Two circuit boards of a robot stand upright behind its rear cover, where a technician reaches every plug and fuse, and this piece holds them. From the robot's centre line and the floor, in mm: the power board, 140 × 88, is centred at y −59, z 204, with M3 holes at 130 × 78. The other, 96 × 88, is centred at y 81, z 204, with M3 holes at 86 × 78. Two brackets offer M4 threads at y ±45, z 202. They stand on a deck, z 184 to 188, whose rear edge is flush with their faces and touches this piece over its whole width. Between the boards pass a keystone network coupler (cut-out 14.7 × 19.4) and a bushed 15 mm lead way. The battery slides out below z 150 and a cover closes the space at z 253. Plugging presses with up to 40 N at the outer edge; 1,000 a year, indoors and dry.

A flat plate does this job, so nothing is bent: 2 mm aluminium 5052, laser-cut, and left bare because it stays dry.

It measures 260 × 94, which just covers both boards. From z 157 to 251 it clears the battery by 7 mm and the cover by 2 mm.

The stiffness has to suit a hand on a plug. A push bends the plate less than a pull, since the deck's edge backs it; against a pull the brackets hold it, while the part between them is pressed onto the deck's edge and can't bow. At y 120 a pull as hard as the push acts 75 mm beyond a bracket's screw: 40 N × 75 mm over 63 mm³ is 48 MPa, and the edge gives about 1.3 mm, and a little more as the brackets yield. That is acceptable; a folded rim would take room from the boards.

The boards leave a lane 22 mm wide between them. Coupler and lead way sit in it one above the other, so both can be reached with the boards in place. Eight holes of 4.2 mm take M3 clinch nuts for the board spacers, and two of 4.5 mm pass the M4 screws.

The model, in CadQuery:

```python
"""Service panel."""

import cadquery as cq

DECK_Z, DECK_T = 184, 4
SERVICE_X, SERVICE_T, SERVICE_Z, SERVICE, SERVICE_ANGLE_Y = 158, 2, 204, (260, 94), 45  # power board and base board stand upright on a panel, just behind the rear skirt
POWER_AT = (-59, SERVICE_Z)
POWER_HOLES = (78, 130)
BASE_AT = (81, SERVICE_Z)
BASE_HOLES = (78, 86)
SERVICE_WAY, COUPLER_AT, COUPLER_HOLE = (22, 223), (22, 200), (14.7, 19.4)  # between the boards; the cut-out is a keystone's
ANGLE_HOLE = 14
LEAD_D = 15  # bushed holes for thin leads; their plugs pass the bore of 12
CLEAR = {3: 3.4, 4: 4.5, 5: 5.5, 6: 6.6}  # clearance holes, ISO 273 medium
CLINCH = {3: 4.2, 4: 5.4, 5: 6.4, 6: 8.7}  # holes for self-clinching nuts
SIDES = (-1, 1)


def grid(centre, pitch):
    return [(centre[0] + i * pitch[0] / 2, centre[1] + j * pitch[1] / 2) for i in SIDES for j in SIDES]


BOARD_SCREWS = grid(POWER_AT, POWER_HOLES[::-1]) + grid(BASE_AT, BASE_HOLES[::-1])
SERVICE_SCREWS = [(side * SERVICE_ANGLE_Y, DECK_Z + DECK_T + ANGLE_HOLE) for side in SIDES]

panel = (
    cq.Workplane("YZ", origin=(SERVICE_X, 0, 0))
    .moveTo(0, SERVICE_Z)
    .rect(*SERVICE)
    .extrude(SERVICE_T)
    .edges("|X")
    .fillet(3)
    .pushPoints([COUPLER_AT])
    .rect(*COUPLER_HOLE)
    .cutBlind(SERVICE_T)
    .pushPoints(BOARD_SCREWS)
    .circle(CLINCH[3] / 2)
    .cutBlind(SERVICE_T)
    .pushPoints(SERVICE_SCREWS)
    .circle(CLEAR[4] / 2)
    .cutBlind(SERVICE_T)
    .pushPoints([SERVICE_WAY])
    .circle(LEAD_D / 2)
    .cutBlind(SERVICE_T)
)

result = panel
```
